- 2,000 a year, one in each camera mount.
- It gives the mount's thin base plate a thread for a tripod's 1/4-20 stud (ISO 1222).
- Datum: the plate's top face, z = 0. The plate is aluminium, 1.5 mm thick, with a reamed 9 mm hole.
- Below, the plate's underside must lie flat on the tripod's platform, about 40 mm across.
- Above, a computer board hangs at z = 5 mm. Neither the part nor a normal stud may touch it.
- Load: a 20 N knock 205 mm up tips the mount on the platform's edge and pulls the stud with about 205 N (20 × 205 / 20). The part must also not turn when the stud is tightened by hand.
- It must stay in place when the stud is out. Indoor use.

The 1.5 mm sheet alone would hold little more than one turn of a 1.27 mm pitch. A separate steel nut, pressed in from above, gives 3.9 mm of thread, or three turns. The stud then pulls the head onto the plate instead of out of it.

The head is 14 mm across, so 205 N spreads over about 90 mm², or 2.3 MPa on the aluminium. It is 2.5 mm high, which leaves 2.5 mm to the computer. The thread runs right through, and a stud may stand 6.5 mm above the plate's underside before it touches the board.

The knurled shank measures 9.08 mm in the 9 mm hole; its teeth stop the nut from turning. At 1.4 mm long it ends 0.1 mm inside the sheet, so the plate itself bears on the platform.

Free-cutting steel suits the short thread and knurl. Head, shank and thread are turned in one chucking, with 0.3 mm chamfers, and the nut is blackened.

CAD program (FreeCAD, mm):

```python
"""Tripod nut. Pressed into the base plate from above, so that the tripod's stud pulls its head on the plate; z = 0 is the plate's top."""

import FreeCAD as App
import Part
from FreeCAD import Vector

SHEET = 1.5
TRIPOD_HOLE = 9
TRIPOD_THREAD = 6.35
TRIPOD_HEAD_D, TRIPOD_HEAD_H, TRIPOD_EDGE = 14, 2.5, 0.3  # half the gap under the computer stays free
TRIPOD_SHANK_D, TRIPOD_SHANK_L = TRIPOD_HOLE + 0.08, SHEET - 0.1  # over the knurl, which bites into the reamed hole

head = Part.makeCylinder(TRIPOD_HEAD_D / 2, TRIPOD_HEAD_H)
shank = Part.makeCylinder(TRIPOD_SHANK_D / 2, TRIPOD_SHANK_L, Vector(0, 0, -TRIPOD_SHANK_L))
nut = head.fuse(shank).removeSplitter()

rims = [
    e for e in nut.Edges
    if abs(e.CenterOfMass.z + TRIPOD_SHANK_L) < 1e-4 or abs(e.CenterOfMass.z - TRIPOD_HEAD_H) < 1e-4
]
nut = nut.makeChamfer(TRIPOD_EDGE, rims)

hole = Part.makeCylinder(TRIPOD_THREAD / 2, TRIPOD_SHANK_L + TRIPOD_HEAD_H + 2, Vector(0, 0, -TRIPOD_SHANK_L - 1))
nut = nut.cut(hole)

result = nut
Part.show(result)
```
